An inspection ROV has a PVC pressure hull 110 mm across. This part runs along its starboard side and carries a lift thruster's pod. Positions are from the hull's axis, amidships.
- The lamp housing's flat back, of PVC, lies 126 mm ahead and covers the rail's whole end; the stern pylon's front lies 38 mm aft.
- The pod is a PVC cylinder of 40 mm. Its axis lies amidships, square to the hull's, 83.4 mm from it, with the top leaning outboard by 15 degrees.
- The motor's lead leaves the pod's axis 83.2 mm outboard and 11.9 mm below the hull's axis, and runs square to the pod into the hull in a 7 mm tube.
- The lamp's 2 mm lead leaves the hull 112 mm ahead, at axis height, and enters the lamp housing 70.5 mm outboard. It must stay dry.
- The sea presses with 15 bar; the pod pushes with up to 25 N.
- Every gram saved without losing outside volume helps the vehicle float.
- 100 a year.

The rail has to join two cylinders, hide a lead and add buoyancy. PVC plate suits it, since it can be solvent-cemented to hull, pod and lamp housing, and at 100 a year it is milled.

It is 164 mm long, filling the space between lamp housing and pylon. Hull and pod seats are cut 0.05 mm over radius for the cement. A 7.1 mm hole takes the motor lead's tube.

A groove at the bow end, 27 mm long and 19 mm high, lets the lamp's lead turn forward. Its open end is closed by cementing the rail's bow face to the lamp housing's back, all round the groove; otherwise the sea would reach the lead. Behind the groove lie two closed pockets, each 34 x 19 mm, which take out nearly 30 g and leave the outside volume alone. All stop 73.5 mm from the hull's axis, leaving an outer wall of 4.5 mm, since the rail reaches out to 78 mm. Across the 19 mm span 15 bar bends it with 0.5 x 1.5 x (19/4.5)² = 13 MPa, which PVC carries. Ribs of 3 mm between the hollows prop the walls. The outer edges are rounded to 10 mm.

The part in FreeCAD (millimetres):

```python
"""Starboard rail."""

import math
import FreeCAD as App
import Part
from FreeCAD import Vector

HULL_Z = 110  # height of the hull's axis above the ground, from which LIFT_Z counts too; the rail is drawn with that axis at z = 0
HULL_D = 110
CEMENT = 0.05  # gap under all that is solvent-cemented to the pipes
FERRULE_D = 7
RAIL_FERRULE_L = 19
WIRE_HOLE = FERRULE_D + 2 * CEMENT
THRUSTER_L = 108
STERN_Y = 38
LIFT_X, LIFT_Y, LIFT_Z, LIFT_LEAN = 103, 0, 172, 15  # mouth of a lift duct
POD_D = 40
POD_WIRE_Z = 31.5
POD_ROOM_D = 34
RAIL_X, RAIL_H, RAIL_ROUND, RAIL_Y = 78, 28, 10, -126
RAIL_GROOVE_X = 73.5
RAIL_GROOVE_Y = -99
RAIL_GROOVE_W = 19
RAIL_GROOVE_R = 5
RAIL_POCKETS, RAIL_POCKET_L, RAIL_RIB = 2, 34, 3  # pockets behind the lamp lead's groove give buoyancy; the ribs between them prop the walls against the sea
RAIL_POCKET_Y = [RAIL_GROOVE_Y + RAIL_RIB + RAIL_POCKET_L / 2 + i * (RAIL_POCKET_L + RAIL_RIB) for i in range(RAIL_POCKETS)]
DRILL_POINT = 0.3  # a drill's cone, in diameters


def sin(degrees):
    return math.sin(math.radians(degrees))


def cos(degrees):
    return math.cos(math.radians(degrees))


def drilling(at, along, d, depth):
    """What a drill takes out: a hole with its point."""
    hole = Part.makeCylinder(d / 2, depth + 1, at - along, along)
    point = Part.makeCone(d / 2, 0, DRILL_POINT * d, at + along * depth, along)
    return hole.fuse(point)


def lift_frame(side, height=HULL_Z):
    """Place of a lift thruster, with the hull's axis at that height."""
    axis = Vector(side * sin(LIFT_LEAN), 0, cos(LIFT_LEAN))
    x_dir = Vector(-side * cos(LIFT_LEAN), 0, sin(LIFT_LEAN))
    mouth = Vector(side * LIFT_X, LIFT_Y, LIFT_Z - HULL_Z + height)
    return App.Placement(mouth - axis * THRUSTER_L, App.Rotation(x_dir, axis.cross(x_dir), axis, "ZXY"))


def lift_ferrule_way(r):
    """A point on the port lift pod's ferrule, so far from the pod's axis; heights from the hull's axis."""
    return lift_frame(1, 0).multVec(Vector(r, 0, POD_WIRE_Z))


def rail_profile():
    """The rail's section at the stern, hollowed to sit on the hull."""
    hull_r = HULL_D / 2 + CEMENT
    h = RAIL_H / 2
    x_in = math.sqrt(hull_r**2 - h**2)
    x_c, z_c = RAIL_X - RAIL_ROUND, h - RAIL_ROUND  # centre of the upper round
    m = RAIL_ROUND * cos(45)

    def p(x, z):
        return Vector(x, STERN_Y, z)

    outline = [
        Part.LineSegment(p(x_in, -h), p(x_c, -h)),
        Part.Arc(p(x_c, -h), p(x_c + m, -z_c - m), p(RAIL_X, -z_c)),
        Part.LineSegment(p(RAIL_X, -z_c), p(RAIL_X, z_c)),
        Part.Arc(p(RAIL_X, z_c), p(x_c + m, z_c + m), p(x_c, h)),
        Part.LineSegment(p(x_c, h), p(x_in, h)),
        Part.Arc(p(x_in, h), p(hull_r, 0), p(x_in, -h)),
    ]
    return Part.Face(Part.Wire([s.toShape() for s in outline]))


def slot(y, length):
    """A round-ended hollow, centred at y, with its floor's edge rounded."""
    r = RAIL_GROOVE_W / 2
    a = length / 2 - r
    outline = [
        Part.LineSegment(Vector(0, y - a, -r), Vector(0, y + a, -r)),
        Part.Arc(Vector(0, y + a, -r), Vector(0, y + a + r, 0), Vector(0, y + a, r)),
        Part.LineSegment(Vector(0, y + a, r), Vector(0, y - a, r)),
        Part.Arc(Vector(0, y - a, r), Vector(0, y - a - r, 0), Vector(0, y - a, -r)),
    ]
    face = Part.Face(Part.Wire([s.toShape() for s in outline]))
    hollow = face.extrude(Vector(RAIL_GROOVE_X, 0, 0))
    floor_edges = [e for e in hollow.Edges if e.CenterOfMass.x > RAIL_GROOVE_X - 0.01]
    return hollow.makeFillet(RAIL_GROOVE_R, floor_edges)


side = -1

rail = rail_profile().extrude(Vector(0, RAIL_Y - STERN_Y, 0))

lift = lift_frame(1, 0)
lift_axis = lift.Rotation.multVec(Vector(0, 0, 1))
lift_x_dir = lift.Rotation.multVec(Vector(1, 0, 0))
rail = rail.cut(Part.makeCylinder(POD_D / 2 + CEMENT, THRUSTER_L, lift.Base, lift_axis))
rail = rail.cut(drilling(lift_ferrule_way(POD_ROOM_D / 2), lift_x_dir, WIRE_HOLE, RAIL_FERRULE_L))

rail = rail.cut(slot(RAIL_Y, 2 * (RAIL_GROOVE_Y - RAIL_Y)))
for y in RAIL_POCKET_Y:
    rail = rail.cut(slot(y, RAIL_POCKET_L))

if side < 0:
    rail = rail.mirror(Vector(0, 0, 0), Vector(1, 0, 0))

result = rail
Part.show(result)
```
